The side of a robot's wrist has an opening through which its ring gear is fitted. Design the cover. It must also carry the inner ring of a needle bearing that steadies the gear.

Measure along the gear's axis from the housing's face, outward positive:
- Housing bore: 95 mm, on the gear's axis, open at 0. The face has a gasket 0.4 thick when squeezed, and eight M4 threads on a 107 mm circle, the first at 22.5°.
- Inner ring: 22 x 26 x 16, to sit from -27 to -11. It presses radially with 3.6 kN at the peak.
- The gear's back turns at -11, right up to the ring. The heads of its ten M5 screws, on a 45 mm circle, turn with it and stand out to -6. Neither may be touched.
- The housing's edges lie 55 mm from the axis at 0°, 90° and 270°, and 57 between them. Nothing may stand over.

Gear oil inside, grinding dust outside. 600 a year.

The ring must run true to the gear, so journal and centring spigot belong on one piece and are ground together. It is turned from C45.

The spigot is 94.98 mm and enters the housing's bore by 5 mm. The journal is 22.02 mm, a press fit for the ring. Between them a 25.5 mm step, 6 long, stops the ring. It is smaller than the ring's 26, so it can't touch the turning gear, and it keeps the spigot's face 6 mm from the gear's back, which leaves 1 mm to the heads of the gear's screws.

The load acts 14 mm from the spigot's face. There the bending stress is 3600 x 14 / 1630 = 31 MPa, far below C45's yield, so strength is ample. Stiffness is too: the stub bends by 3600 x 14³ / (3 x 210000 x 20700) = 0.001 mm. The disc behind it is 8.4 mm thick and tilts by about 0.0003 rad, which moves the ring by some 0.005 mm.

A round flange that encloses the screw holes would be 119 mm across and stand 4.5 mm over the housing. So the 3 mm flange is milled to an octagon, 110 across its flats, with one of eight 4.5 mm holes in each corner. The flats stay within the 55 mm.

CAD program (CadQuery, mm):

```python
"""Cheek cover. z runs outward along the gear's axis; the housing's face, the brief's 0, lies at z = 98."""

import cadquery as cq

CLEAR = {4: 4.5}  # ISO 273
GASKET_GAP = 0.4
PRESS = 0.02
LEAD_IN = 0.5
NEEDLE_BEARING, NEEDLE_SEAT = (26, 34, 16), 22  # NK 26/16, C0 26 kN, on an inner ring IR 22 x 26 x 16
J5_BEARING = (35, 95, 15)  # crossed rollers
CHEEK_OUT = 98
RING_GEAR_BACK, CHEEK_SPIGOT, CHEEK_COVER_FACE, CHEEK_COVER_D = 87, 93, CHEEK_OUT + GASKET_GAP + 3, 119
NEEDLE_JOURNAL, CHEEK_PILOT = NEEDLE_SEAT + PRESS, J5_BEARING[1] - 0.02  # the cheek cover centres in the housing's seat for the crossed rollers

start, plate_back = RING_GEAR_BACK - NEEDLE_BEARING[2], CHEEK_OUT + GASKET_GAP
journal_r, shoulder_r, pilot_r = NEEDLE_JOURNAL / 2, (NEEDLE_BEARING[0] - 0.5) / 2, CHEEK_PILOT / 2

# The journal, its shoulder and the spigot
spigot = (
    cq.Workplane("XZ")
    .polyline([
        (0, start),
        (journal_r - LEAD_IN, start),
        (journal_r, start + LEAD_IN),
        (journal_r, RING_GEAR_BACK),
        (shoulder_r - LEAD_IN, RING_GEAR_BACK),
        (shoulder_r, RING_GEAR_BACK + LEAD_IN),
        (shoulder_r, CHEEK_SPIGOT),
        (pilot_r - LEAD_IN, CHEEK_SPIGOT),
        (pilot_r, CHEEK_SPIGOT + LEAD_IN),
        (pilot_r, plate_back),
        (0, plate_back),
    ])
    .close()
    .revolve(360, (0, 0, 0), (0, 1, 0))
)

# The eight-sided plate, with a screw hole in each corner
plate = (
    cq.Workplane("XY", origin=(0, 0, plate_back))
    .polygon(8, CHEEK_COVER_D)
    .extrude(CHEEK_COVER_FACE - plate_back)
    .edges("|Z")
    .fillet(8)
    .faces(">Z")
    .workplane(origin=(0, 0, CHEEK_COVER_FACE))
    .polarArray(107 / 2, 0, 360, 8)
    .hole(CLEAR[4])
    .rotate((0, 0, 0), (0, 0, 1), 22.5)
)

result = spigot.union(plate)
```
